A lifting deck carries steel-floored racks of circuit boards, up to 300 kg. Four pads lie between deck and rack, one along each edge. Design the two long ones; 400 a year.

Positions in mm from the deck's centre (x across, y along):
- The deck is 500 × 716, flat, painted aluminium.
- Pads at the ends begin at y ±235.
- Locating pins have flanges 4 high. The rack must not rest on these alone.
- Beneath each long pad are two screws, 18 across the head, at x 182, y ±100. They are undone for service, and the pad must stay in place.
- Leave free: screw heads of 9 at x 142, y −16; holes of 7 at x 142, y −100; a sensor of 12 at x 132, y 143.

If a rack bears on two pads only, each takes 1,470 N. The pads must not slip, mark the rack or hold a static charge.

Grip and a soft face call for rubber, and the boards call for a static-dissipative grade. I use NBR sheet, bonded to the deck with conductive adhesive tape. The deck's paint would insulate the tape, and the pad would keep its charge. So I ask the deck's designer to have it masked for painting: a bare patch of 40 × 40 mm under the middle of each long pad, and bare seats for the screws beneath the pads, which lead the charge on into the lift. A steel-rule die cuts outline and holes in one stroke.

The pad is 5 mm thick, 1 mm more than the pins' flanges. The flanges don't give, so pads level with them would take hardly any of the rack's weight, and sheet a few tenths under its size would take none. At 5 mm, even sheet that is 0.5 thin stands proud of the flanges. The sensor, which detects steel within 6 mm, still finds the rack. I ask the designer of the end pads and the plugs for 5 mm too, so that all lie level.

The pad is 400 mm long and lies with its outer edge at x 210. Its ends are 76 mm wide. Between them it narrows to 52 mm, which puts the inner edge at x 158, clear of the small screws, the holes and the sensor. About 22,000 mm² remains: 1,470 / 22,000 = 0.07 MPa, so it hardly compresses.

Two 20 mm holes lie over the deck's screws, 28 mm from the outer edge. Plugs of the same rubber fill them and are picked out for service.

The outer corners are cut at about 45° and rounded, so there are no sharp points to peel.

The model, in CadQuery:

```python
"""Side pad. x runs along the deck, from the pad's middle; y = 0 is its outer edge, and y leads toward the deck's centre; z = 0 is its underside."""

import cadquery as cq

PAD_T = 5  # stands proud of the locating pins' flanges, which are 4 high
SIDE_PAD_X = 210
PAD_PLUG = 20  # the plugged holes over the deck's screws
COLUMN_SIDE = (182, 100)


def both(x, y):
    return [(x, y), (-x, y)]


def mirrored(half):
    """A whole outline from the corners of its +x half."""
    return [*half, *[(-x, y) for x, y in reversed(half)]]


SIDE_PAD = mirrored([(172, 0), (200, 28), (200, 76), (160, 76), (140, 52)])
SIDE_PAD_HOLES = both(COLUMN_SIDE[1], SIDE_PAD_X - COLUMN_SIDE[0])

result = (
    cq.Workplane("XY")
    .polyline(SIDE_PAD)
    .close()
    .extrude(PAD_T)
    .edges("|Z")
    .filter(lambda e: e.Center().y < 40)
    .fillet(12)
    .edges("|Z")
    .filter(lambda e: e.Center().y > 40)
    .fillet(3)
    .faces(">Z")
    .workplane(origin=(0, 0, PAD_T))
    .pushPoints(SIDE_PAD_HOLES)
    .hole(PAD_PLUG)
)
```
